Design the removable pressure shell of a gas purifier: it hangs from a fixed head, encloses a cartridge and is unscrewed by hand, with up to 5 N m. Depths run from the head's shoulder, where the rim stops: the head has a male 1-5/8-16 UN thread from 3 to 17 mm, then a 36.42 mm spigot to 27 mm with a 2.62 mm O-ring on a 32.4 mm groove floor, centred at 23.2 mm; the cartridge is 31.75 mm across, needs at least 50 mm² of gas passage round it, and its end cap must meet a flat floor at 117 mm. The shell sees 207 bar, must not yield at 1.5 times or burst below 4 times that, may be 60 mm across, 145 mm long and 320 g, and carries a wrapped label 63.5 mm wide and 130 mm long; we build 1,500 a year.

The mass limit rules out brass and annealed stainless steel at this pressure, so the shell is turned in one piece from 6061-T6 bar and anodised black. A 33 mm bore leaves 64 mm² round the cartridge. With a 44.45 mm barrel, the hoop stress at the bore is 20.7 × (44.45² + 33²) / (44.45² - 33²) = 72 MPa, against a yield of about 240. The floor is 10 mm thick with a 2.5 mm corner radius. Burst must be tested, because full plastic yielding comes at about the required four times.

The seal bore is 36.5 mm, which squeezes the ring about 22%. A 20 degree cone leads the ring in, and a 3 mm relief lets the thread tool run out.

The grip is a rolled diamond knurl, 51.2 mm over its peaks. There, 5 N m takes about 195 N at the hand. A 45 degree taper runs through its last row and leaves no square edge. The straight barrel below has room for the label.

The part in build123d (millimetres):

```python
"""Shell."""

from math import radians, tan
from build123d import *

BODY_D = 50.8
EDGE = 0.4
THREAD_D = 41.275
FEMALE_L = 15.5
RELIEF_W = 3
RELIEF_D = 41.8
SEAL_BORE = 36.5
SEAL_DEPTH = 28
LEAD_ANGLE = 20
LEAD_L = 2.4
SHELL_L, BAND_L, GRIP_L, TAPER_D, BARREL_D, END_CHAMFER = 127, 6.35, 35.5, 50, 44.45, 1.5
RAMP_L = 1  # the band's edge slopes down into the knurl's troughs
KNURL_D, KNURL_END, KNURL_ROOT = 51.2, 50.7, 50.2  # over the peaks, over the first and last row, in the troughs
KNURL_TEETH, KNURL_ROWS = 88, 9  # diamonds round and along the grip: rolled, 16 to the inch at 30 degrees
BORE_D, FLOOR_T, FLOOR_R = 33, 10, 2.5  # for a burst at over four times the rating
KNURL_PITCH = (GRIP_L - BAND_L) / KNURL_ROWS
BARREL_AT = GRIP_L + (TAPER_D - BARREL_D) / 2
LEAD = tan(radians(LEAD_ANGLE))


def section(*points):
    """Half the section of a round piece, from (diameter, z) corners."""
    return [(d / 2, z) for d, z in points]


def make_knurl():
    """The knurled band as a solid: four facets round each peak, in one column that is patterned round the axis."""
    def node(i, j):
        peak = KNURL_D if 0 < j < 2 * KNURL_ROWS else KNURL_END
        return Vector((KNURL_ROOT if (i + j) % 2 else peak) / 2, 0, BAND_L + j * KNURL_PITCH / 2).rotate(Axis.Z, i * 180 / KNURL_TEETH)

    column = [Face(Wire.make_polygon([node(i, j), node(i + di, j), node(i, j + dj)]))
              for i in (0, 1) for j in range(i, 2 * KNURL_ROWS + 1, 2) for di in (-1, 1) for dj in (-1, 1) if 0 <= j + dj <= 2 * KNURL_ROWS]
    ends = [Face(Wire.make_polygon([node(i, j) for i in range(2 * KNURL_TEETH)])) for j in (0, 2 * KNURL_ROWS)]
    return Solid(Shell([facet.moved(place) for place in PolarLocations(0, KNURL_TEETH) for facet in column] + ends))


relief_end, floor = FEMALE_L + RELIEF_W, SHELL_L - FLOOR_T
knurl = make_knurl()
with BuildPart() as shell:
    with BuildSketch(Plane.XZ):
        Polygon(*section(
            (0, 0), (BODY_D - 2 * EDGE, 0), (BODY_D, EDGE), (BODY_D, BAND_L), (TAPER_D, BAND_L + RAMP_L), (TAPER_D, BARREL_AT),
            (BARREL_D, BARREL_AT), (BARREL_D, SHELL_L - END_CHAMFER), (BARREL_D - 2 * END_CHAMFER, SHELL_L), (0, SHELL_L)), align=None)
    revolve()
    add(knurl)
    with BuildSketch(Plane.XZ):  # the taper to the barrel runs through the knurl's last row and breaks its edge
        Polygon(*section((KNURL_D, BARREL_AT - (KNURL_D - BARREL_D) / 2), (KNURL_D, BARREL_AT), (BARREL_D, BARREL_AT)), align=None)
    revolve(mode=Mode.SUBTRACT)
    with BuildSketch(Plane.XZ) as bore:
        Polygon(*section(
            (0, 0), (THREAD_D + 2 * EDGE, 0), (THREAD_D, EDGE), (THREAD_D, FEMALE_L), (RELIEF_D, FEMALE_L), (RELIEF_D, relief_end),
            (SEAL_BORE + 2 * LEAD_L * LEAD, relief_end), (SEAL_BORE, relief_end + LEAD_L), (SEAL_BORE, SEAL_DEPTH),
            (BORE_D, SEAL_DEPTH + (SEAL_BORE - BORE_D) / 2), (BORE_D, floor), (0, floor)), align=None)
        fillet(bore.vertices().sort_by_distance((BORE_D / 2, floor))[0], FLOOR_R)
    revolve(mode=Mode.SUBTRACT)

result = shell.part
```
